Please design the blank for the rating plate on our welding positioner. It goes on the side wall of the cradle's beam, which is flat, painted steel, 12 mm thick.

A rubber plug with a 22 mm head sits in the same wall; use its centre as datum. The plate's centre is 49 mm above it and 1 mm to its left, and the plate must not touch the plug's head. There is free wall all round otherwise.

It needs room for about eight lines of 4 mm lettering: maker, number, load and electrical data. The beam swings through a full turn, and the plate sees dust, some spatter and wiping with solvent. It must stay readable for the machine's life. 60 a year.

Eight lines at a pitch of about 6.5 mm, with a margin, come to 58 mm of height. With 88 mm of width a line holds a label and its value. The plate's lower edge is then 20 mm above the plug's centre, 9 mm clear of its head.

I choose 1 mm aluminium 5052. It stays flat, doesn't rust, and can be anodised for a hard surface that stands up to wiping. The blank is laser-cut, and tumbling takes the burr off the edge. The corners have a 3 mm radius, so that they don't catch a cloth or a sleeve.

There are no screw holes. The plate weighs about 14 g, so adhesive holds it on the beam in any position, and the beam's wall needn't be drilled.

CAD program (CadQuery, mm):

```python
"""Type plate. The origin is the middle of its back, 49 above the plug's centre and 1 to its left; x runs to the right, y up and z out from the wall."""

import cadquery as cq

TYPE_PLATE = (88, 58, 1)

width, height, thickness = TYPE_PLATE

result = (
    cq.Workplane("XY")
    .box(width, height, thickness, centered=(True, True, False))
    .edges("|Z")
    .fillet(3)
)
```
